A robot's shoulder motor stands shaft down on a slotted plate, and a pair of these supports carries that plate above the base flange. Measured from the middle of the support's foot, the flange has M5 threads 9.5 mm deep at 8 mm to each side along its length. The plate's underside lies 32 mm above the flange, and its M5 clamping screws stand at 22 mm to each side on the same line; they reach 10 mm below the plate. A belt runs 11 mm from that line on one side, earth terminals start 12 mm away on the other, and the rear wall is 37 mm from the middle. At peak torque the belt pulls 85 N, besides its tension. We need 800 a year.

The support is a plain block, so it is sawn from 6061 flat bar and faced on both sides to give the 32 mm height. A length of 60 mm takes both pairs of screws in one row. The width is 14 mm, which leaves 4 mm to the belt.

The foot screws cannot have their heads on top, where the plate lies. They drop into 9.5 mm wells and clamp a 12 mm floor, so an M5 x 20 screw reaches 8 mm into the flange. The wells leave 2.25 mm of wall at each side.

The upper threads are 12 mm deep for 10 mm of screw. They stand outside the wells, with 6.7 mm of metal between.

The part in FreeCAD (millimetres):

```python
"""Motor rail."""

import math
import FreeCAD as App
import Part
from FreeCAD import Vector

PITCH = {3: 0.5, 4: 0.7, 5: 0.8}
CLEAR = {3: 3.4, 4: 4.5, 5: 5.5, 8: 9}


def both_sides(xs, y):
    return [(x, side * y) for x in xs for side in (1, -1)]


BIG_PLATE = dict(slots=both_sides((-22, 22), 38))
RAIL = dict(l=60, w=14, h=32, floor=12, well=9.5, screws=[(-8, 0), (8, 0)])
RAIL_TAPS = [(x, 0) for x, y in BIG_PLATE["slots"] if y > 0]


def drill(shape, spots, d, z0, z1):
    for x, y in spots:
        shape = shape.cut(Part.makeCylinder(d / 2, abs(z1 - z0), Vector(x, y, min(z0, z1))))
    return shape


def drilled_depth(size, depth):
    return depth + 3.5 * PITCH[size]


def tap_blind(shape, spots, size, z, depth):
    """A thread from the face at z; a positive depth goes up."""
    shape = drill(shape, spots, size - PITCH[size], z, z + math.copysign(drilled_depth(size, abs(depth)), depth))
    return drill(shape, spots, size, z, z + depth)


RAIL_TOP_THREAD = 12

rail = Part.makeBox(RAIL["l"], RAIL["w"], RAIL["h"], Vector(-RAIL["l"] / 2, -RAIL["w"] / 2, 0))
rail = drill(rail, RAIL["screws"], CLEAR[5], 0, RAIL["h"])
rail = drill(rail, RAIL["screws"], RAIL["well"], RAIL["floor"], RAIL["h"])
rail = tap_blind(rail, RAIL_TAPS, 5, RAIL["h"], -RAIL_TOP_THREAD)

result = rail
Part.show(result)
```
